This case carries one wheel drive of a floor toy; 100,000 a year. Datum: axle centre on the motor's seating face. R rearward, U up, O outboard, mm.

- Motor: R27.28 U15.75, inboard; can 20 across, level flats 15 apart; nose 6 × 1.6.
- Axle: 3.5 steel from O0.2, end chamfered 0.3; 255 rpm, 4 N at this end, 140 N in a kick. Its gear, 16.7 across, takes O7.5 to O10.9.
- Gear pins: 2 × 11.8 from O0.6, at R9.09 U5.25 and R18.19 U10.5. Their gears start at O4.7 and O2.1; wheels are 16.7 across.
- Cover: inner face O11.1; outline 20.4 wide, 23.6 round the motor axis, where a 20.7 lip enters 1.2. Its 2.6 × 8 thread-forming screws: R7.84 U17.92, R19.44 U−2.17, R37.33 U21.55.
- Chassis: upright spigots 4.4 × 2.1 at O5.6, seats R−15.5 U−1 and R44.5 U10, with washer-head screws. Floor U−10.5 under the axle.

Wheel torque reaches 0.07 N m. Greased once.

The case is both housing and bearing, so I mould it in PA6, which runs greased on steel. The axle bore is 3.65 mm and 4.1 mm long, of which its lead-in and the axle's chamfered end leave 3.3 mm to bear: a kick gives about 140 / (3.5 × 3.3) = 12 MPa, still far below the yield of moist PA6, about 40 MPa.

The back wall is 1.5 mm and the side wall about 1.35 mm, drafted 0.6° toward the back. That keeps the outside at 10.2 mm below the axle, clear of the floor. The pins stand in blind 2.02 mm holes, in bosses that stop 0.2 mm short of their gears.

The motor's nose presses into a 5.9 mm bore. A socket 9 mm deep follows the can's flats and takes the motor's reaction.

Two lugs, 2.4 mm thick, drop over the spigots. They stand 0.3 mm higher than the spigots, so the screws clamp the lugs. Their upright holes cross the mould's opening direction and need slides. The cover screws get drafted pilots from the open side.

CAD program (build123d, mm):

```python
"""Right gear case, with its origin at the brief's datum: x forward (against R), y up, z outboard.

The left case is built first, with x rearward, and then mirrored.
"""

import math
from functools import cache
from build123d import *

DRAFT = 0.6
PILOT_D = 2.1
BOSS_D = 5.4
LEAD_IN = 0.3
WHEEL_D = 60
MODULE = 0.5
PINION_TEETH = 10
WHEEL_TEETH = 32
TRAIN_ANGLE, CASE_X, CASE_WALL, CASE_DEPTH, CASE_R, MOTOR_END_R = 30, 31.4, 1.5, 11.1, 10.2, 11.8
CLUSTER_Z = (4.7, 2.1)
PIN_D = 2
PIN_Z = 0.6
PIN_BOSS_D = 3.8
EAR_OFFSET = 11.6
AXLE_D = 3.5
RUN = 0.15
TIGHT = 0.1
END_PLAY = 0.2
MOTOR_D = 20
MOTOR_FLATS = 15
NOSE_D = 6
MOTOR_SEAT = 9
DRIVE_LUGS, LUG_X, LUG_T, SPIGOT_D = ((-15.5, 29), (44.5, 40)), 37, 2.4, 4.4  # each lug's place rearward of the axle, and its seat's height above the ground; CASE_X and LUG_X count from the toy's middle
UP = (Align.CENTER, Align.CENTER, Align.MIN)
CUT = Mode.SUBTRACT
AXLE_Z = WHEEL_D / 2
STAGE = MODULE * (PINION_TEETH + WHEEL_TEETH) / 2
MOTOR_Y, MOTOR_RISE = (3 * STAGE * f(math.radians(TRAIN_ANGLE)) for f in (math.cos, math.sin))
EARS = [(1.5 * STAGE, EAR_OFFSET), (1.5 * STAGE, -EAR_OFFSET), (3 * STAGE + EAR_OFFSET, 0)]


def pin(d, z0, z1, mode=Mode.ADD):
    """A straight pin or hole between two heights."""
    with Locations((0, 0, min(z0, z1))):
        Cylinder(d / 2, abs(z1 - z0), align=UP, mode=mode)


def cone(d0, d1, z0, z1, mode=Mode.ADD):
    """A cone, d0 across at z0 and d1 at z1."""
    (low, d_low), (high, d_high) = sorted([(z0, d0), (z1, d1)])
    with Locations((0, 0, low)):
        Cone(d_low / 2, d_high / 2, high - low, align=UP, mode=mode)


def boss(d, root, tip, mode=Mode.ADD):
    """A drafted boss or core, d across at its tip."""
    cone(d + taper(tip - root), d, root, tip, mode)


def bore(d, mouth, end, lead_in=LEAD_IN, mode=CUT):
    """A cored hole with a lead-in at its mouth."""
    pin(d, mouth, end, mode)
    cone(d + 2 * lead_in, d, mouth, mouth + math.copysign(lead_in, end - mouth), mode)


def taper(length):
    """How much the draft takes off a diameter over that length."""
    return 2 * abs(length) * math.tan(math.radians(DRAFT))


def pilot(mouth, end, mode=CUT):
    """The drafted hole for a thread-forming screw, with its lead-in."""
    cone(PILOT_D, PILOT_D - taper(end - mouth), mouth, end, mode)
    cone(PILOT_D + 0.5, PILOT_D - 0.1, mouth, mouth + math.copysign(LEAD_IN, end - mouth), mode)


def drafted(outline, root, tip, mode=Mode.ADD, draft=DRAFT):
    """Draws a sketch from the height of its root to that of its tip, narrowing by the draft."""
    way = Vector(0, 0, math.copysign(1, tip - root))
    solids = [Solid.extrude(Pos(0, 0, root) * face, way * abs(tip - root)) for face in outline.sketch.faces()]
    add([s.draft([f for f in s.faces() if abs(f.normal_at().Z) < 0.5], Plane((0, 0, root), z_dir=way), draft) for s in solids], mode=mode)


def case_outline(inset, turn=0):
    """The gear case's plan along its train, so far inside its wall."""
    with BuildSketch() as outline:
        with Locations(Rot(0, 0, turn)):
            with Locations((1.5 * STAGE, 0)):
                SlotCenterToCenter(3 * STAGE, 2 * (CASE_R - inset))
            with Locations((3 * STAGE, 0)):
                Circle(MOTOR_END_R - inset)
            with Locations(*EARS):
                Circle(BOSS_D / 2 + 0.1, mode=CUT if inset else Mode.ADD)
    return outline


def motor_outline(more):
    with BuildSketch() as outline:
        Circle(MOTOR_D / 2 + more)
        Rectangle(2 * MOTOR_D, MOTOR_FLATS + 2 * more, mode=Mode.INTERSECT)
    return outline


def lug_hole(side, y, z):
    """The seat of a mounting lug in a gear case's own axes, with z along its screw."""
    return Pos(side * y, z - AXLE_Z, LUG_X - CASE_X) * Rot(-90, 0, 0)


@cache
def make_left_gear_case():
    train = Rot(0, 0, TRAIN_ANGLE)
    with BuildPart() as case:
        with BuildSketch(mode=Mode.PRIVATE) as outside:
            add(case_outline(0, TRAIN_ANGLE).sketch)
            for y, z in DRIVE_LUGS:
                with Locations((y - math.copysign(2.5, y), z - AXLE_Z + LUG_T / 2)):
                    Rectangle(14, LUG_T + 0.1)
        drafted(outside, CASE_DEPTH, 0)
        drafted(case_outline(1.35, TRAIN_ANGLE), CASE_DEPTH, CASE_WALL, CUT)
        with Locations((MOTOR_Y, MOTOR_RISE)):  # the socket for the motor's can
            drafted(motor_outline(1.6), 0, -MOTOR_SEAT)
            drafted(motor_outline(0.25), -MOTOR_SEAT, 0, CUT)
            bore(NOSE_D - TIGHT, 0, CASE_WALL)
        boss(AXLE_D + 3, CASE_WALL, CASE_WALL + 2.6)
        bore(AXLE_D + RUN, CASE_WALL + 2.6, 0)
        for k, z in enumerate(CLUSTER_Z, 1):
            with Locations(train * Pos(k * STAGE, 0)):
                boss(PIN_BOSS_D, CASE_WALL, z - END_PLAY)
                bore(PIN_D + 0.02, z - END_PLAY, PIN_Z, 0.2)
        with Locations(train), Locations(*EARS):
            pilot(CASE_DEPTH, CASE_WALL)
        with Locations(*[lug_hole(1, y, z) for y, z in DRIVE_LUGS]):
            pin(SPIGOT_D + 0.2, -0.5, LUG_T + 0.5, CUT)
    return case.part


with BuildPart() as case:
    add(mirror(make_left_gear_case(), Plane.YZ, mode=Mode.PRIVATE))

result = case.part
```
